A cast machine bed stands on a 3 mm sheet tray, and the tray needs something solid beneath it. Design the cross member that lies under the tray and passes the bed's weight to the cabinet walls, whose inner faces are 594 mm apart.

From the middle of the span: M12 bed bolts come down through the tray at ±205 mm and reach 17.5 mm below its underside. There is no access for a spanner from below once the cabinet is closed. Four cable clips hang underneath, held by M4 screws at ±113 and ±148 mm that enter 6 mm. In the worst case one member carries 4 kN, half at each bolt. Coolant may drip on it. We need 300 a year.

The bolts must find a thread without a loose nut, so the member itself has to be thick enough to tap. Flat bar of 60 × 20 mm in S235 gives the M12 bolts all of their 17.5 mm as thread, about one and a half diameters. A bent sheet section would need welded nuts.

Bending is modest. Each bolt brings 2 kN at 297 − 205 = 92 mm from the wall, which makes 184 N m. Across the bolt hole 48 mm of width remain, with a section modulus of 3,200 mm³, so the stress is 58 MPa.

The bar is sawn to 594 mm and welded between the walls. The two M12 holes go right through. The four M4 holes are drilled 10 mm deep from below, so the upper face under the tray stays closed there.

The model, in FreeCAD:

```python
"""Bed bearer."""

import math
import FreeCAD as App
import Part
from FreeCAD import Vector

SIDE = 300
PLATE = 3
BEARER = (60, 20)  # flat bar
BED_BOLT_Y = 205
CLIP_REACH = 12
BEARER_LINES = (-160, -125, 160, 125)  # mains, pump, motor and control cable under the bearers
PZ = Vector(0, 0, 1)
NZ = Vector(0, 0, -1)


def drill(shape, points, way, d, depth):
    return shape.cut([Part.makeCylinder(d / 2, depth, Vector(*p), way) for p in points])


BEARER_CLIPS = [(0, y - math.copysign(CLIP_REACH, y), -BEARER[1]) for y in BEARER_LINES]

bearer = Part.makeBox(BEARER[0], 2 * (SIDE - PLATE), BEARER[1],
                      Vector(-BEARER[0] / 2, PLATE - SIDE, -BEARER[1]))
bearer = drill(bearer, [(0, side * BED_BOLT_Y, 0) for side in (-1, 1)], NZ, 12, BEARER[1])  # M12
bearer = drill(bearer, BEARER_CLIPS, PZ, 4, 10)  # M4

result = bearer
Part.show(result)
```
